- This is a planet wheel for the slow stage of a reducer in a conveyor roller. Four of them, 90° apart, carry the torque from a sun to the output carrier.
- Sun, on the reducer's axis: 20 teeth, module 0.5, 20° pressure angle, profile shift +0.3, teeth thinned by 0.03 mm.
- Standing ring, on the same axis: 60 internal teeth, profile shift -0.3, 29.1 mm across the tips and 30.95 mm across the roots.
- Each wheel turns on a hardened 4 mm m6 dowel, 10 mm from the axis, which supports it over 9 mm. The faces on either side of it are nominally 10.2 mm apart.
- Starting torque at the carrier is 3.5 Nm, in both directions. The carrier turns at 256 rpm.
- It runs in grease, sealed in for life, at up to 85 °C.
- 200,000 wheels a year.

The sun and ring settle the tooth count: (60 - 20) / 2 = 20. A profile shift of -0.3 offsets the sun's +0.3 and keeps the centres 10 mm apart.

Each dowel takes 3.5 / (4 × 0.010) = 88 N, so each mesh takes 44 N. With all of that at the tip of one tooth, the root sees 6 × 44 × 1.125 / (10 × 0.67²) = 66 MPa. The stress reverses between sun and ring, which is too much for a plastic tooth at 85 °C. I therefore use sintered steel.

Pressing suits 200,000 a year, and it wants straight walls, so the wheel is a plain toothed disc with no hub. Its 10 mm width leaves a nominal 0.2 mm of end play.

The bore is honed to 4.05 mm, about 0.04 mm over the dowel. Pressure there is only 88 / (4 × 9) = 2.4 MPa, so it runs on the dowel in grease, without a bush.

CAD program (FreeCAD, mm):

```python
"""Second planet."""

from math import acos, cos, degrees, pi, radians, sin, tan

import FreeCAD as App
import Part
from FreeCAD import Vector

MODULE, SHIFT, BACKLASH = 0.5, 0.3, 0.03
PLANET2_Z = 20
FACE2 = 10
PLANET2_BORE = 4.05


def polar(radius, angle):
    return Vector(radius * cos(radians(angle)), radius * sin(radians(angle)), 0)


def gear(teeth, shift, backlash=BACKLASH):
    """Outline of a 20 degree involute gear, with a tooth on +x."""
    pitch, angle = MODULE * teeth / 2, radians(20)
    base, tip, root = pitch * cos(angle), pitch + MODULE * (1 + shift), pitch - MODULE * (1.25 - shift)
    half = (MODULE * (pi / 2 + 2 * shift * tan(angle)) - backlash) / (2 * pitch) + tan(angle) - angle
    start = max(base, root)
    flank = [(r, degrees(half - tan(acos(base / r)) + acos(base / r))) for r in (start, (start + tip) / 2, tip)]
    foot, top, step = flank[0][1], flank[-1][1], 360 / teeth
    edges = []
    for mid in (k * step for k in range(teeth)):
        if root < base:
            edges.append(Part.makeLine(polar(root, mid - foot), polar(base, mid - foot)))
        edges.append(Part.Arc(*[polar(r, mid - a) for r, a in flank]).toShape())
        edges.append(Part.makeLine(polar(tip, mid - top), polar(tip, mid + top)))
        edges.append(Part.Arc(*[polar(r, mid + a) for r, a in reversed(flank)]).toShape())
        if root < base:
            edges.append(Part.makeLine(polar(base, mid + foot), polar(root, mid + foot)))
        edges.append(Part.makeLine(polar(root, mid + foot), polar(root, mid + step - foot)))
    return Part.Face(Part.Wire(edges))


def planet_outline(teeth, backlash):
    return gear(teeth, -SHIFT, backlash).rotated(Vector(0, 0, 0), Vector(0, 0, 1), 180 / teeth)


teeth = PLANET2_Z
face = FACE2
bore = PLANET2_BORE
backlash = BACKLASH

wheel = planet_outline(teeth, backlash).extrude(Vector(0, 0, face))
wheel = wheel.cut(Part.makeCylinder(bore / 2, face))

result = wheel
Part.show(result)
```
